This cover closes the back of a removable pump head. In mm: x right from the front, y up from the rotor's axis, z forward from the case.

The head's rim lies at z 12.5, with corners (±44, −33) of radius 20, (±44, 56) and (±28, 74.5) of radius 11, arched to y 77.5. It takes 2.9 mm tapping screws at (±29.5, 5) and (22, 62).

The head seats at z 5.5 on a bracket with a spigot 23.7 across and 3 long, and 9 mm lugs at (±31, −10). M4 screws pass there, hand-tightened to 0.3 N m, so 0.3 / (0.2 × 0.004) = 375 N each.

Inside, a 5.6 mm screw head reaches back to z 11.4 and travels from y 42.5 to 62.5 at x 0. A steel strip, x ±23.5, y 69 to 70.5, must not slip back past z 12.5.

70% ethanol; 2,000 yearly.

Ethanol and a lasting clamping force call for a stiff, resistant plastic: PPS with 40% glass, injection moulded. Everything is open toward the rim or the back, so a plain two-plate mould makes it.

The floor is 2.6 mm thick and the bevelled sides about 2.5 mm, so the walls cool evenly. The hollow is 4.4 mm deep, which leaves 3.3 mm behind the travelling screw head.

The bore is 24 mm at its mouth, 0.15 mm clear of the spigot all round, and centres the head on the bracket. Bosses of 9 mm at the M4 screws carry the clamping force straight through to the lugs, so that the floor is not bent. Their section is π/4 × (9² − 4.5²) = 48 mm², and 375 N give 8 MPa.

Two 3 mm pins at x ±10, y 70 end at the rim and hold the steel strip in place. The cover screws' heads are sunk.

CAD program (build123d, mm):

```python
"""Rear cover."""

from math import atan2, degrees, radians, tan
from build123d import *

DRAFT = 0.5
WALL = 2.6
HALF, BOTTOM, TOP, SHOULDER, CROWN, BEVEL = 44, -33, 77.5, 56, (28, 74.5), 6
SEAT = 5.5
REAR_SEAM = 12.5
MOUNTS = [(31, -10), (-31, -10)]
COVER_SCREWS = [(29.5, 5), (-29.5, 5), (22, 62)]
CAM_Y = 42.5
THROW = 10
CAM_D = 33
SPIGOT = 24
LUG = 9
UP = (Align.CENTER, Align.CENTER, Align.MIN)
CUT = Mode.SUBTRACT


def behind(z):
    return Plane((0, 0, z), (-1, 0, 0), (0, 0, -1))


def pins(spots, d, root, tip, mode=Mode.ADD, draft=DRAFT):
    """Round bosses or holes along z, d across at the root and narrower by the draft toward the tip."""
    high = abs(tip - root)
    with Locations(*[Location((x, y, root), (0 if tip > root else 180, 0, 0)) for x, y in spots]):
        if draft:
            Cone(d / 2, d / 2 - high * tan(radians(draft)), high, align=UP, mode=mode)
        else:
            Cylinder(d / 2, high, align=UP, mode=mode)


def holes(spots, d, start, end):
    pins(spots, d, start, end, CUT, 0)


CENTRE = [(0, 0)]


def head_outline(inset=0):
    with BuildSketch() as outline:
        with BuildLine():
            Polyline((-CROWN[0], CROWN[1]), (-HALF, SHOULDER), (-HALF, BOTTOM), (HALF, BOTTOM), (HALF, SHOULDER), CROWN)
            ThreePointArc(CROWN, (0, TOP), (-CROWN[0], CROWN[1]))
        make_face()
        fillet(outline.vertices().sort_by(Axis.Y)[2:], 11)
        fillet(outline.vertices().group_by(Axis.Y)[0], 20)
        if inset:
            offset(amount=-inset)
    return outline.sketch


CAM_ROOF = CAM_Y + THROW + CAM_D / 2

lean = degrees(atan2(BEVEL, REAR_SEAM - SEAT))
floor = SEAT + WALL
with BuildPart() as cover:
    extrude(behind(REAR_SEAM) * head_outline(), REAR_SEAM - SEAT, taper=lean)
    extrude(behind(REAR_SEAM) * head_outline(3.3), REAR_SEAM - floor, taper=lean, mode=CUT)
    pins(CENTRE, SPIGOT + 4, floor, REAR_SEAM)
    pins(MOUNTS, LUG, floor, REAR_SEAM)
    pins(COVER_SCREWS, 10, floor, REAR_SEAM)
    pins([(s * THROW, CAM_ROOF + 1) for s in (-1, 1)], 3, floor, REAR_SEAM)  # keep the steel strip from slipping back
    pins(CENTRE, SPIGOT, SEAT, REAR_SEAM, CUT)
    pins(COVER_SCREWS, 6.2, SEAT, REAR_SEAM - 3.5, CUT)
    holes(COVER_SCREWS, 3.2, SEAT, REAR_SEAM)
    holes(MOUNTS, 4.5, SEAT, REAR_SEAM)

result = cover.part
```
